- Tells a sheet folder's control that the clamp is fully open, by coming down over an inductive sensor at each end of the machine.
- It travels with an upright cylinder rod, thread M36. It can sit between the clevis on the rod's end, whose underside is 95 x 80, and the lock nut below, 55 across flats.
- Datum: the rod's axis and the clevis's underside, clamp open. The sensor's face is 18 x 18 and looks up. Its middle is 56 outward and 100 to the rear, and 39 down.
- The sensor detects steel up to 5 mm away. The cylinder's lean brings the flag 0.5 to 2.3 lower than drawn, and its foot 2 to 8 further to the rear. They must never touch.
- A frame plate stands 65 outward of the axis.
- No load but its own weight; speed 29 mm/s.
- 120 a year, left and right alike if possible.

The lock nut has to be there anyway, so it can hold the flag too. The flag is laser-cut from 3 mm S235 and bent. Zinc keeps off rust.

A disc of 70 with a 36.5 hole slips over the thread. It covers the nut's corners, 63.5 across, and lies within the clevis.

From the disc a 12 mm arm runs out towards the sensor, drops by 32 and ends in a level foot. The foot's underside is then 35 below the clevis, which leaves 4 mm to the sensor as drawn. With the lean it is 1.7 to 3.5: inside the rated 5, and never touching.

The foot ends 2 mm past the sensor's middle, as its corner is then only 2.6 mm from the frame plate. It covers under half the face, which shortens the range: to be tested. The lean carries it 2 to 8 further to the rear, along the frame plate, where it still covers over a third of the face: test it at both ends of the lean.

The flag is symmetrical about its arm, so it is simply turned the other way for the other end.

CAD program (build123d, mm):

```python
"""Sensor flag. z = 0 is the disc's underside, 3 below the clevis's; x runs from the rod's axis along the arm, towards the sensor."""

import math
from build123d import *

CLAMP_TRAVEL = 49
HEAD_X = (1755, 1795)
CYLINDER_X = 1690  # plane of both cylinders of an end
CLAMP_ANCHOR = (-550, 680)
ROD_THREAD = 36
SPRING_SEAT = (80, 12)
FLAG_T = 3
FLAG_W = 12
FLAG_FOOT = 18
FLAG_GAP = 4
CLEVIS_Z = (1190, 1325)
TAIL = (CLAMP_ANCHOR[0], 1283)
OPEN_SENSOR = (-650, 1085)
OPEN_SENSOR_BODY = (18, 18, 34)
Z = Vector(0, 0, 1)
LOW = (Align.CENTER, Align.CENTER, Align.MIN)


def facing(point, way, across=None):
    """The place at a point whose z runs along way and whose x runs along across."""
    return Location(Plane(origin=point, z_dir=way, x_dir=across))


def boss(points, way, d, length, mode=Mode.ADD):
    """Cylinders that start at the points and run along way."""
    with Locations(*[facing(p, way) for p in points]):
        Cylinder(d / 2, length, align=LOW, mode=mode)


def drill(points, way, d, depth):
    boss(points, way, d, depth, Mode.SUBTRACT)


def folded(corners, t):
    """Section of a bent sheet: the corners of one face, with the metal to their left; the inner radius is t."""
    face = [Vector(c) for c in corners]
    ways = [(b - a).normalized() for a, b in zip(face, face[1:])]
    sides = [Z.cross(w) for w in ways]
    back = [p + (a + b) * (t / (1 + a.dot(b))) for p, a, b in zip(face, sides[:1] + sides, sides + sides[-1:])]
    with BuildSketch() as shape:
        Polygon(*face, *back[::-1], align=None)
        for p, q, a, b in zip(face[1:], back[1:], ways, ways[1:]):
            outer, inner = (p, q) if a.cross(b).Z > 0 else (q, p)
            fillet(shape.vertices().sort_by_distance(outer)[0], 2 * t)
            fillet(shape.vertices().sort_by_distance(inner)[0], t)
    return shape.sketch


FLAG_REACH = round(math.dist((CYLINDER_X, TAIL[0]), (HEAD_X[0] - OPEN_SENSOR_BODY[0] / 2, OPEN_SENSOR[0]))) + 2 - FLAG_FOOT
FLAG_DROP = CLEVIS_Z[0] - FLAG_T - CLAMP_TRAVEL - OPEN_SENSOR[1] - OPEN_SENSOR_BODY[2] / 2 - FLAG_GAP

with BuildPart() as flag:
    extrude(Plane.XZ * folded([(0, 0), (FLAG_REACH, 0), (FLAG_REACH, -FLAG_DROP), (FLAG_REACH + FLAG_FOOT, -FLAG_DROP)], FLAG_T), FLAG_W / 2, both=True)
    Cylinder(SPRING_SEAT[0] / 2 - 5, FLAG_T, align=LOW)
    drill([(0, 0, 0)], Z, ROD_THREAD + 0.5, FLAG_T)

result = flag.part
```
